Three infrared sensors in a 100 mm wide sumo robot need a guard that opponents hit but the beams pass. The guard leans back at 52° on a steel body; from the middle of its foot, two 2 mm pins stand 15.8 mm to each side and 18.7 mm up the slope, on piers 5 mm wide, and the round beams cross between 9 and 15.7 mm up, within 6.5 mm of the middle and from about 28 to 43 mm on either side. Blows reach 50 N, directed horizontally rearward, and the yearly need is 300.

The guard is flat, so it is laser-cut from 1 mm 6061-T6, which adds little weight high up. It is 99 mm wide and 27 mm high, with a horn 1.8 mm higher at each upper corner.

Three windows of 18 x 7.5 mm, centred 12 mm up and 36.7 mm apart, let the beams through. The outer two lean.

The strip above the windows is the weak place, 11.25 mm high. Of 50 N, 39 N acts square to the plate. In the middle of the 26.6 mm between the piers this gives 39 x 26.6 / 4 = 259 N mm, or about 140 MPa if the blow spreads over the strip's height, half of the yield stress. Blows on the free top edge must be tested.

Holes of 2.2 mm fit over the pins, which stop the plate from sliding up the slope. Two more holes sit near the upper corners.

The model, in build123d:

```python
"""Front plate."""

from build123d import *

SIDES = (1, -1)
WIDTH = 99
PLATE_H = 27
PLATE_T = 1
HORN_H, HORN_L = 1.8, 9
WINDOW_W, WINDOW_H, WINDOW_Y, WINDOW_PITCH, WINDOW_LEAN = 18, 7.5, 12, 36.7, 2.4
PLATE_HOLE_D, PIN_AT, CORNER_HOLE_AT = 2.2, (15.8, 18.7), (46.7, 21.7)


def both_sides(corners):
    """A face from the corners (x, y, radius) of its +x half, front to rear."""
    corners = [*corners, *((-x, y, r) for x, y, r in reversed(corners))]
    face = Face(Wire.make_polygon([(x, y) for x, y, _ in corners]))
    for x, y, r in corners:
        if r:
            face = face.fillet_2d(r, [face.vertices().sort_by_distance((x, y, 0))[0]])
    return face


def front_plate_plan():
    outline = both_sides([(WIDTH / 2, 0, 0), (WIDTH / 2, PLATE_H + HORN_H, 0), (WIDTH / 2 - HORN_L, PLATE_H, 10)])
    with BuildSketch() as plan:
        add(outline)
        for s in (-1, 0, 1):
            lean = s * WINDOW_LEAN / 2
            with Locations((s * WINDOW_PITCH, WINDOW_Y)):
                Polygon(*((u * WINDOW_W / 2 - v * lean, v * WINDOW_H / 2) for u, v in ((-1, -1), (1, -1), (1, 1), (-1, 1))), align=None, mode=Mode.SUBTRACT)
        with Locations(*((s * x, y) for x, y in (PIN_AT, CORNER_HOLE_AT) for s in SIDES)):
            Circle(PLATE_HOLE_D / 2, mode=Mode.SUBTRACT)
    return plan.sketch


plan = front_plate_plan()
with BuildPart() as plate:
    extrude(plan, PLATE_T)

result = plate.part
```
